Every spray head needs a top plate by which it is swapped on the machine. Positions are from the middle, x right, y back.

The machine's adapter above is 390 x 170 mm. Its M12 screws come down at (±180, ±50) and reach 25 mm below its face. It has holes for 10 mm pins at (±110, -45) and a recess for a 320 x 15 mm key centred at y -77.5, held by M6 screws at x ±140. Below hangs a distributor, 350 x 220 mm, with M10 threads at (±100, ±85).

Agent at 7 bar passes through at x -22, 0 and 22, y -40 and -8. Air at 8 bar passes at (150, -50), (150, 10), (80, 52) and (125, 52). Heads weigh up to 100 kg and accelerate at 3 m/s². Surroundings are wet; 30 a year.

The M12 screws set the thickness: they reach 25 mm in, so the plate is 30 mm thick and threaded right through. In aluminium that is about two diameters of thread. The head pulls with 100 x 12.8 = 1,280 N, and the pressure inside the 18 and 26 mm O-ring seats pushes the faces apart with 6 x 254 mm² x 0.7 N/mm² + 4 x 531 mm² x 0.8 N/mm² = 2,770 N. The threads are ample for these 4,050 N shared by four.

At 420 x 200 mm it stands 15 mm out all round the adapter. The distributor's screws lie partly under the adapter, so their heads are sunk 13 mm and the faces can close.

Six 9 mm agent holes and four 20 mm air holes run straight through. Each has an O-ring seat on top, 1.5 mm deep, so a swap makes all ten connections at once. The pins are pressed in here and the key is screwed on. The plate is milled in two set-ups and anodised, with threads and fits masked.

The model, in FreeCAD:

```python
"""Tool plate."""

import math
import FreeCAD as App
import Part
from FreeCAD import Vector


def grid(xs, ys):
    return [(x, y) for x in xs for y in ys]


def both(half, middle=0):
    return (middle - half, middle + half)


def shifted(points, da, db):
    return [(a + da, b + db) for a, b in points]


PITCH = {4: 0.7, 5: 0.8, 6: 1, 8: 1.25, 10: 1.5, 12: 1.75, 16: 2, 20: 2.5}
CLEAR = {4: 4.5, 5: 5.5, 6: 6.6, 8: 9, 10: 11, 12: 13.5}
SINK = {5: 10, 6: 11, 8: 15, 10: 18, 12: 20}
DOWEL_PRESS = -0.02
DOWEL = (10, 40)
AIR_PORT_D = 20
AGENT_YS = (-40, -8)
ADAPTER_SIZE = (390, 170, 80)
KEY_SIZE = (320, 15, 30)
KEY_HOLES = grid(both(140), [0])
TOOL_SIZE, TOOL_SCREWS, TOOL_DOWELS, TOOL_SINK = (420, 200, 30), grid(both(180), both(50)), grid(both(110), [-45]), 13
DISTRIBUTOR_SCREWS = grid(both(100), both(85))
AGENT_XS, AIR_X, AIR_YS, SPRAY_AIR_XS, SPRAY_AIR_Y = (-22, 0, 22), 150, (-50, 10), (80, 125), 52  # passages


def bore(part, points, d, depth):
    return part.cut([Part.makeCylinder(d / 2, depth, Vector(x, y, -depth)) for x, y in points])


def drilled(part, points, d, depth):
    """A hole that ends in the drill's point."""
    part = bore(part, points, d, depth)
    tip = d / 2 / math.tan(math.radians(59))
    return part.cut([Part.makeCone(0, d / 2, tip, Vector(x, y, -depth - tip)) for x, y in points])


def tapped(part, points, m, depth, pitch=None):
    """A blind thread, drilled three pitches deeper."""
    pitch = pitch or PITCH[m]
    part = bore(part, points, m, depth)
    return drilled(part, points, core(m, pitch), depth + 3 * pitch)


def core(m, pitch):
    return round(m - pitch + (0.01 if m < 10 else -0.01), 1)


def counterbored(part, points, m, through, sink):
    part = bore(part, points, CLEAR[m], through)
    return bore(part, points, SINK[m], sink)


def dowelled(part, points, dowel, fit):
    """Reamed holes for one half of each pin."""
    return drilled(part, points, dowel[0] + fit, dowel[1] / 2 + 1.5)


AGENT_PORTS, BLOW_PORTS, SPRAY_PORTS = grid(AGENT_XS, AGENT_YS), grid([AIR_X], AIR_YS), grid(SPRAY_AIR_XS, [SPRAY_AIR_Y])
AIR_PORTS = BLOW_PORTS + SPRAY_PORTS
KEY_Y = (KEY_SIZE[1] - ADAPTER_SIZE[1]) / 2


def sealed_ports(part):
    """Seats for O-rings 14 x 2 and 22 x 2 round the ten ports."""
    part = bore(part, AGENT_PORTS, 18, 1.5)
    return bore(part, AIR_PORTS, 26, 1.5)


length, width, high = TOOL_SIZE
plate = Part.makeBox(length, width, high, Vector(-length / 2, -width / 2, -high))
plate = bore(plate, TOOL_SCREWS, 12, high)
plate = dowelled(plate, TOOL_DOWELS, DOWEL, DOWEL_PRESS)
plate = tapped(plate, shifted(KEY_HOLES, 0, KEY_Y), 6, 15)
plate = counterbored(plate, DISTRIBUTOR_SCREWS, 10, high, TOOL_SINK)
plate = bore(plate, AGENT_PORTS, core(10, 1), high)
plate = bore(plate, AIR_PORTS, AIR_PORT_D, high)
plate = sealed_ports(plate)

result = plate.removeSplitter()
Part.show(result)
```
